The charging lamps of a pool cleaner sit inside a sealed clear housing, deep under an outer hood. Their light has to be seen on top of the hood, in daylight.

- The hood has an oval recess of 10.2 × 23.2 mm, with corner radii of about 4.6 mm and slightly flared walls. A 5.5 mm hole goes through the middle of its floor.
- The hood's skin is about 3.6 mm above that floor at the middle and 2.4 mm at the recess's ends, and slopes 13° across the short side. A rim round the recess stands 1.3 mm above the skin.
- Along the hole's axis, the housing's outer face is 50 mm below the recess floor and the lamps about 55 mm, some 4 mm beside the axis. The housing's face is tilted 27.5° to the plane square to the axis.
- Just above the housing, the hood's sliding switch carries a magnet in a holder. Switched on, the holder's side is 2.8 mm from the hole's axis, toward one end of the recess.
- The part must not touch the housing or the magnet's holder.
- Pool water may stand on both sides; the recess need not be watertight.
- 30,000 a year.

Through the bare hole, little light would arrive from 55 mm away. A light pipe solves that. It is 4 mm thick at the window and runs 47 mm down, ending about 8 mm from the lamps. Its 3 mm tip catches (1.5 / 8)² against (2.75 / 55)² for the hole alone, more than ten times as much. It stops about 3 mm short of the housing along the axis. With the window glued in the middle of the recess, the tip clears the magnet's holder by 1.3 mm; pushed to that end, by only 0.7 mm.

Window and pipe are one injection moulding in clear polycarbonate, with a polished mould. The pipe's taper, from 4 to 3 mm, is the draft that lets it leave the mould.

The window is 10 × 22 mm. The 0.6 mm left at each end of the recess gives room for the gate's stub. Its top is cut at 14°, close to the hood's slope, and is 3 mm thick in the middle, so it lies 0.6 mm below the skin's curve there. At its ends it stands about 0.5 mm above the skin, but still 0.7 mm below the rim. The flat underside gives a seat for glue.

The part in build123d (millimetres):

```python
"""Light window, in the hood's frame: the recess floor is at z = 43, the hole's axis at x = -28, y = 0, and z points out of the hood."""

from math import atan2, cos, radians, tan
from build123d import *

DRAFT = 1.5
RIB_DRAFT = 0.6
GATE_ROOM = 0.5
WINDOW_X, WINDOW_L, WINDOW_W, WINDOW_SEAT, PIPE_D, PIPE_L = -28, 10, 23, 43, 4, 47


def outline(points, inset=0.0, radius=0.0):
    """A closed outline through (x, y) or (x, y, corner radius), moved inward by inset."""
    area = sum(a[0] * b[1] - a[1] * b[0] for a, b in zip(points, points[1:] + points[:1]))
    points = points if area > 0 else points[::-1]
    corners = []
    for before, here, after in zip(points[-1:] + points[:-1], points, points[1:] + points[:1]):
        p = Vector(*here[:2])
        a, b = (p - Vector(*before[:2])).normalized(), (Vector(*after[:2]) - p).normalized()
        turn, halving = atan2(a.cross(b).Z, a.dot(b)), Vector(-a.Y - b.Y, a.X + b.X).normalized()
        p, r, hand = p + halving * (inset / cos(turn / 2)), here[2] if len(here) > 2 else radius, 1 if turn > 0 else -1
        r = r and max(r - hand * inset, 0.3)
        run = r * tan(abs(turn) / 2)
        corners.append((p - a * run, p + halving * hand * r * (1 / cos(turn / 2) - 1), p + b * run) if r else (p,))
    edges = []
    for here, after in zip(corners, corners[1:] + corners[:1]):
        edges += [Edge.make_three_point_arc(*here)] if len(here) > 1 else []
        edges.append(Edge.make_line(here[-1], after[0]))
    return Wire(edges)


def stepped(points, levels, radius=0.0, plane=Plane.XY):
    """A loft of one outline through (height, inset) levels."""
    return Solid.make_loft([plane * (Pos(0, 0, z) * outline(points, inset, radius)) for z, inset in levels], ruled=True)


def drafted(points, z0, z1, inset=0.0, draft=DRAFT, radius=0.0, plane=Plane.XY):
    """An extrusion that narrows from z0 toward z1."""
    return stepped(points, [(z0, inset), (z1, inset + abs(z1 - z0) * tan(radians(draft)))], radius, plane)


def prism(points, z0, z1, inset=0.0, radius=0.0, plane=Plane.XY):
    return Solid.extrude(plane * (Pos(0, 0, z0) * Face(outline(points, inset, radius))), plane.z_dir * (z1 - z0))


def peg(x, y, d, z0, z1, draft=RIB_DRAFT, plane=Plane.XY):
    """A round boss or hole, d across at z0, that narrows toward z1."""
    at = Plane(plane.from_local_coords((x, y, z0)), x_dir=plane.x_dir, z_dir=plane.z_dir * (1 if z1 > z0 else -1))
    length = abs(z1 - z0)
    return Solid.make_cone(d / 2, d / 2 - length * tan(radians(draft)), length, at) if draft else Solid.make_cylinder(d / 2, length, at)


def beyond(point, normal, inset=0.0):
    """All that lies outside a plane, which is moved inward by inset."""
    return prism(rect(-900, 900, -900, 900), -inset, 900, plane=Plane(point, z_dir=normal))


def rect(x0, x1, y0, y1):
    return [(x0, y0), (x1, y0), (x1, y1), (x0, y1)]


def centred(length, width, x=0, y=0):
    return rect(x - length / 2, x + length / 2, y - width / 2, y + width / 2)


CUT = Mode.SUBTRACT

with BuildPart() as window:
    add(drafted(centred(WINDOW_L, WINDOW_W - 2 * GATE_ROOM, WINDOW_X), WINDOW_SEAT, WINDOW_SEAT + 5, radius=4.5))
    add(beyond((WINDOW_X, 0, WINDOW_SEAT + 3), (-0.25, 0, 1)), mode=CUT)
    add(peg(WINDOW_X, 0, PIPE_D, WINDOW_SEAT, WINDOW_SEAT - PIPE_L))  # the light pipe ends 8 over the lamps

result = window.part
```
